A transfer switch has two 24 V power supplies, which must be exchangeable on site with hand tools from above. Each needs a carrier, so 2,000 a year.

- The supply measures 129 × 97 × 38 mm and weighs 0.45 kg. Its 129 × 97 mm base has four M3 threads at 105 × 77 mm. A screw may enter no deeper than 2 mm.
- The carrier stands on a steel shelf between two fuse hatches that must stay free to lift. The space between them is 76 mm wide, and the lid is 116.8 mm above the shelf.
- The shelf has two M4 threads, 76 mm apart along the hatches, 19.5 mm from the right-hand hatch.
- On one of the two carriers, a stick-on clamp for flat cable, 25 × 10 mm and 5 mm high, must find a flat place beside the supply.

Laid flat, the supply is 97 mm wide and does not fit the 76 mm between the hatches. On edge it takes 38 mm. So the carrier is an angle: the supply hangs on the outside of its upright web, and the foot points the other way. Together they are 38 + 29 = 67 mm wide.

The four M3 screws would be hard to reach in the unit. They are driven on the bench, and two M4 screws in the foot then free plate and supply together from above.

The sheet is 1.5 mm. With one 0.5 mm washer, a 4 mm screw enters 4 − 1.5 − 0.5 = 2 mm, which leaves nothing for scatter: the screw may be 0.24 mm too long, and would then reach too deep into a mains supply. So each screw needs two washers. It then enters 4 − 1.5 − 2 × 0.5 = 1.5 mm, three turns of its thread, and at worst, with 1.4 mm sheet and 0.45 mm washers, 4.24 − 1.4 − 0.9 = 1.94 mm.

The web is 102.5 mm high, under the lid at 116.8. Its holes hold the supply 5.5 mm above the shelf, clear of the bend. The 29 mm foot leaves 26 mm flat beside the bend for the 25 mm clamp.

It is galvanised steel, laser cut with one bend, and its free corners are rounded to 3 mm.

The part in build123d (millimetres):

```python
"""Supply plate. An angle. A supply is screwed to its web on the bench; both then lift out from above."""

from build123d import *

SIDES = (-1, 1)
UP = (0, 0, 1)
RIGHT = (1, 0, 0)
HANGING = (Align.CENTER, Align.CENTER, Align.MAX)
CLEAR = {2.5: 2.9, 3: 3.4, 4: 4.5, 5: 5.5, 6: 6.6, 8: 8.4, 10: 11, 12: 13.5}
T = 1.5  # sheet; its cut edges are brushed, and drawn square
R = 1.5  # inside bend radius
BEND = R + T
SUPPLY_L = 129
SUPPLY_W = 97
SUPPLY_HOLES = (105, 77)
SUPPLY_Z = 54
CARRIER_FOOT = 29
CARRIER_SCREW_AT = [(11, s * 38) for s in SIDES]


def at(x=0, y=0, z=0, way=UP):
    """A place whose z axis points along way."""
    return Location(Plane((x, y, z), x_dir=(0, 1, 0) if way[0] else (1, 0, 0), z_dir=way))


def corners(size):
    return [(a * size[0] / 2, b * size[1] / 2) for a in SIDES for b in SIDES]


def across(y):
    """The plane at y, with x to the right and z up; it looks to the front."""
    return Plane.XZ.offset(-y)


def folded(plane, path, thick=T, radius=R):
    """Section of a folded sheet. The path is one face; the metal lies to its left."""
    points = [Vector(p) for p in path]
    ways = [(b - a).normalized() for a, b in zip(points, points[1:])]
    lefts = [Vector(-w.Y, w.X) for w in ways]
    others = [p + (a + b) * (thick / (1 + a.dot(b))) for p, a, b in zip(points, lefts[:1] + lefts, lefts + lefts[-1:])]
    with BuildSketch(plane) as section:
        Polygon(*points, *reversed(others), align=None)
        for k in range(1, len(ways)):
            inner, outer = (others[k], points[k]) if ways[k - 1].cross(ways[k]).Z > 0 else (points[k], others[k])
            fillet(section.vertices().sort_by_distance(inner)[0], radius)
            fillet(section.vertices().sort_by_distance(outer)[0], radius + thick)
    return section.sketch


def pierce(places, d, depth=T):
    """Holes from the face at each place into the metal."""
    with Locations(*places):
        Cylinder(d / 2, depth, align=HANGING, mode=Mode.SUBTRACT)


with BuildPart() as plate:
    extrude(folded(across(0), [(0, SUPPLY_Z + SUPPLY_W / 2), (0, 0), (CARRIER_FOOT, 0)]), SUPPLY_L / 2, both=True)
    fillet(plate.edges().filter_by(Axis.X).group_by(Axis.Z)[-1] + plate.edges().filter_by(Axis.Z).group_by(Axis.X)[-1], BEND)
    pierce([at(x, y, T) for x, y in CARRIER_SCREW_AT], CLEAR[4])
    pierce([at(T, y, SUPPLY_Z + z, RIGHT) for y, z in corners(SUPPLY_HOLES)], CLEAR[3])

result = plate.part
```
